A solenoid coil needs a magnetic path round its outside, and something to hold it on its tube. Heights are from the coil's underside; distances are from the tube's axis.

- Coil: 27 mm across, 24 mm high, 12 mm bore, with a flat pad 16 mm wide at 17 mm on one side, by which it must be kept from turning. It slides in sideways.
- Tube: 11.6 mm outside. A hexagon on it ends 2 mm below the coil.
- Fixed pole: an 11.6 mm shoulder at 24.3 with an M8 stud. A nut clamps this part there, and the stud's full thread starts 1.5 mm above the shoulder.
- Yoke and coil together must pass through a ring of 38.5 mm bore.
- Outdoors in a wet valve box; 20,000 a year.

Low-carbon steel carries the field well, and a bent strip is the simplest way round a coil. At this volume a progressive die pays: it pierces, notches, bends and cuts off the yoke from 1.5 mm DC01. Zinc plating follows, against the wet.

The U is 28 mm wide, with 24.3 mm between its legs, so the coil slides in with 0.3 mm to spare. The back's inner face is at 17 mm, where it meets the coil's flat pad and stops it turning.

The upper leg has an 8.2 mm hole for the stud and is clamped on the shoulder. The lower leg has an 11.9 mm hole, only 0.15 mm a side round the tube, to keep that magnetic gap small. It clears the hexagon by 0.5 mm.

The legs reach 9 mm past the axis and have 5 mm corners. With the coil the yoke fits in a circle of about 38.1 mm.

The part in CadQuery (millimetres):

```python
"""Yoke. A U of strip that closes the magnetic path round the coil; its back is at +x, and it hangs by its upper leg.
z = 0 is the lower leg's underside, 1.5 below the coil's; the tube's axis is x = y = 0."""

import cadquery as cq

STUD_CLEAR_D = 8.2
COIL_D = 27
COIL_H = 24
COIL_PLAY = 0.3
YOKE_T, YOKE_W, YOKE_BACK, YOKE_BEND_R = 1.5, 28, 18.5, 1.5  # with the coil it passes through a ring of 38.5 bore
YOKE_REACH = 9
YOKE_CORNER_R = 5
YOKE_HOLE_D = 11.9
YOKE_H = COIL_H + COIL_PLAY + 2 * YOKE_T

inside = (
    cq.Workplane("XY")
    .box(2 * COIL_D, 2 * YOKE_W, COIL_H + COIL_PLAY, centered=(False, True, False))
    .translate((YOKE_BACK - YOKE_T - 2 * COIL_D, 0, YOKE_T))
    .edges("|Y and >X")
    .fillet(YOKE_BEND_R)
)

yoke = (
    cq.Workplane("XY")
    .box(YOKE_REACH + YOKE_BACK, YOKE_W, YOKE_H, centered=(False, True, False))
    .translate((-YOKE_REACH, 0, 0))
    .edges("|Y and >X")
    .fillet(YOKE_BEND_R + YOKE_T)
    .cut(inside)
    .edges("|Z and <X")
    .fillet(YOKE_CORNER_R)
    .faces(">Z")
    .workplane(origin=(0, 0, 0))
    .hole(STUD_CLEAR_D)
    .faces("<Z")
    .workplane(origin=(0, 0, 0))
    .hole(YOKE_HOLE_D, YOKE_T)
)

result = yoke
```
